The dust bin of a robot vacuum needs a holder for its filters that the owner lifts out and washes.

- Contents: a pleated cartridge 96.6 x 36.6 x 11.7, with a 0.3 mesh before it on the dust side.
- The bin has two upright guides 101.2 apart, whose lips reach 4 inward on the dust side. From the lips to the rear wall is 17.9 at the top, closing by 1.6 degrees toward the bottom.
- A foam seal, 4 thick, lies between cartridge and rear wall and should be pressed to about 2.8.
- Height from sill to rim is 40.2, with 2 mm free above the rim.
- Seen from the dust side, the left guide has a slot 2 deeper, along the rear.

A clogged filter sees 1,500 Pa. It must not go in back to front. 60,000 a year.

I make it an open tray, 100 x 40 x 13.5, moulded in ABS, which stands washing. The inside is 97 x 37 and 12 deep, the depth of mesh plus cartridge.

The face toward the dust is a grid 1.5 thick with eighteen openings of 13.5 x 10.8 between 1.8 bars. That leaves 26 cm² open and keeps coarse dirt off the pleats. When the cartridge clogs, the suction draws it off the grid and onto the seal, with at most 1,500 Pa x 36 cm² = 5.4 N, so the grid itself carries next to nothing.

The seal has to be pressed without a latch. Two rails on the dust face run behind the guides' lips and taper by 1.6 degrees, from 1.5 high at the top to 0.5 at the bottom. They match the closing gap, so pushing the frame down wedges it against its seal.

A key 2 mm wide on one end fits only the deeper slot, so the frame can't be turned round. A ledge 30 wide that stands out 10 at the top is the grip for pulling it out.

The model, in build123d:

```python
"""Filter frame. The coarse filter's grid, and a tray for the HEPA cartridge; z = 0 faces the dust, and y runs down."""

from math import radians, tan
from build123d import *

DRAFT, RIB_DRAFT = 1, 0.6
FILTER_T = 13.5
FILTER_HALF = 50
FILTER_H = 40
FILTER_RAIL = 1.6
FILTER_TAB = (30, 10)
FILTER_KEY = 2


def shape(points, corner=0, grow=0):
    with BuildSketch() as s:
        with BuildLine():
            Polyline(*points, close=True)
        make_face()
        if corner:
            fillet(s.vertices(), corner)
        if grow:
            offset(amount=grow)
    return s.sketch


def rect(x0, x1, y0, y1, corner=0):
    return shape([(x0, y0), (x1, y0), (x1, y1), (x0, y1)], corner)


def rects(places, length, width, corner=0):
    with BuildSketch() as s:
        with Locations(*[p[:2] for p in places]):
            add(rect(-length / 2, length / 2, -width / 2, width / 2, corner))
    return s.sketch


def prism(sketch, z0, z1, angle=DRAFT, on=Plane.XY):
    """The sketch has its size at z0 and narrows by the draft angle toward z1."""
    plane = on.offset(z0)
    way = on.z_dir * (1 if z1 > z0 else -1)
    with BuildPart() as p:
        for face in sketch.faces():
            with BuildPart():
                extrude(plane * face, amount=abs(z1 - z0), dir=way)
                if angle:
                    sides = [f for f in faces() if abs(f.normal_at().dot(way)) < 0.01]
                    draft(sides, Plane(plane.origin, z_dir=way), angle)
    return p.part


def pad(sketch, z0, z1, angle=DRAFT, on=Plane.XY):
    add(prism(sketch, z0, z1, angle, on))


def cut(sketch, z0, z1, angle=DRAFT, on=Plane.XY):
    add(prism(sketch, z0, z1, angle, on), mode=Mode.SUBTRACT)


ORIGIN = [(0, 0)]
FRONT = Plane.YZ  # a sketch in y and z; its height runs toward +x

half = FILTER_H / 2 - 1.5
rail = lambda y: FILTER_RAIL - 0.02 - (y + FILTER_H / 2) * tan(radians(DRAFT + RIB_DRAFT))
with BuildPart() as p:
    pad(rects(ORIGIN, 2 * FILTER_HALF, FILTER_H, 1.5), FILTER_T, 0, RIB_DRAFT)
    cut(rects(ORIGIN, 2 * FILTER_HALF - 3, FILTER_H - 3, 0.5), FILTER_T, 1.5, RIB_DRAFT)
    cut(rects([(15.3 * (k - 2.5), 12.6 * row) for k in range(6) for row in (-1, 0, 1)], 13.5, 10.8, 1), 0, 1.5, 0)
    # Two rails wedge it behind the bin's guides and onto its seal
    wedge = prism(shape([(-half, 0), (-half, -rail(-half)), (half, -rail(half)), (half, 0)]), -FILTER_HALF, FILTER_HALF, 0, FRONT)
    add(wedge & prism(rects([(way * (FILTER_HALF - 2), 0) for way in (1, -1)], 2, FILTER_H), 0, -FILTER_RAIL))
    # A ledge to pull it out by, and a key that lets it in only the right way round
    pad(rects([(0, 0.95 - FILTER_H / 2)], FILTER_TAB[0], 1.6, 0.5), 0, -FILTER_TAB[1], RIB_DRAFT)
    pad(rect(-FILTER_HALF - FILTER_KEY, 1 - FILTER_HALF, -half, half), FILTER_T, FILTER_T - 1.5)

result = p.part
```
